The long lid over a drone's electronics bay ends 1 mm short of a flat aluminium wall at either end. Close that gap against rain and dust.

Measure from the top of the lid's crown, on the centre line. The lid is 146 mm wide, and its edges lie 3 mm lower than the crown. Its overhang reaches 7 mm down. Below that, two skirts 135 mm apart over their outsides run down to 24 mm. They hang between the bay's two sides, which are 135.6 mm apart, carry the overhang and run right up to the wall. The lid's top is only 2 mm thick and the skirts 4 mm, with open space between them. A cable opening in the wall begins 28 mm down and must stay clear.

The lid comes off for service, and the seal should stay with it. We need 200 a year.

The gap is 1 mm, and both faces are hard and have some tolerance, so the seal has to be soft. I use closed-cell foam 1.5 mm thick. It is squeezed by a third, which keeps it pressed on.

A strip that followed the lid's section would be 2 to 4 mm wide, hard to place and easy to tear. I make it one solid piece that covers the whole end, hollow included: 146 mm wide under the crown, and 134.6 mm wide down to the skirts' ends. That stops 4 mm above the cable opening.

It is blanked from self-adhesive foam tape and sticks to the lid's end, so it lifts off with the lid. A flat outline needs only a simple cutting die.

The model, in build123d:

```python
"""Lid seal. Closed-cell foam, stuck to each end of the lid and squeezed by a third against the aluminium wall.
Drawn with x across the lid and y up, the top of the lid's crown at y = 453; z is the foam's thickness"""

from build123d import *

CROWN_Z, SHOULDER_Z, BELLY_Z = 453, 435, 270
SHOULDER_X, BELLY_X = 172, 158
SHOULDER_R, BILGE_R = 5, 22
SPINE_HALF = 70
SPINE_T = 2.2
SPINE_TOP = 446
SPINE_IN = SPINE_HALF - SPINE_T
LID_HALF = 73
LID_SKIRT_Z = 429
SEAL_T = 1.5
Z = Vector(0, 0, 1)


def anticlockwise(points):
    return list(points if sum(a[0] * b[1] - a[1] * b[0] for a, b in zip(points, [*points[1:], points[0]])) > 0 else points[::-1])


def outline(points, radii=0):
    """A face through the points, with rounded corners."""
    radii = radii if isinstance(radii, (tuple, list)) else [radii] * len(points)
    with BuildSketch() as shape:
        Polygon(*anticlockwise(points), align=None)
        for corner, r in zip(points, radii):
            if r:
                fillet(shape.vertices().sort_by_distance((*corner, 0))[0], r)
    return shape.sketch


def hull(top=SHOULDER_X, bottom=BELLY_X, shoulder=SHOULDER_Z, crown=CROWN_Z, belly=BELLY_Z, bilge=BILGE_R, edge=SHOULDER_R):
    """The fuselage's section: a crowned top, sides that lean in, round bilges."""
    with BuildSketch() as shape:
        with BuildLine():
            Polyline((-top, shoulder), (-bottom, belly), (bottom, belly), (top, shoulder))
            ThreePointArc((top, shoulder), (0, crown), (-top, shoulder))
        make_face()
        fillet(shape.vertices().sort_by(Axis.Y)[2:], edge)
        fillet(shape.vertices().sort_by(Axis.Y)[:2], bilge)
    return shape.sketch


def both_halves(half):
    return [*half, *[(-y, z) for y, z in half[::-1]]]


def seal_plan():
    with BuildSketch() as plan:
        add(hull())
        add(outline(both_halves([(LID_HALF, SPINE_TOP), (LID_HALF, CROWN_Z + 1)])), mode=Mode.INTERSECT)
        add(outline(both_halves([(SPINE_IN - 0.5, LID_SKIRT_Z), (SPINE_IN - 0.5, SPINE_TOP + 1)])))
    return plan.sketch


with BuildPart() as seal:
    extrude(seal_plan(), SEAL_T, dir=Z)

result = seal.part
```
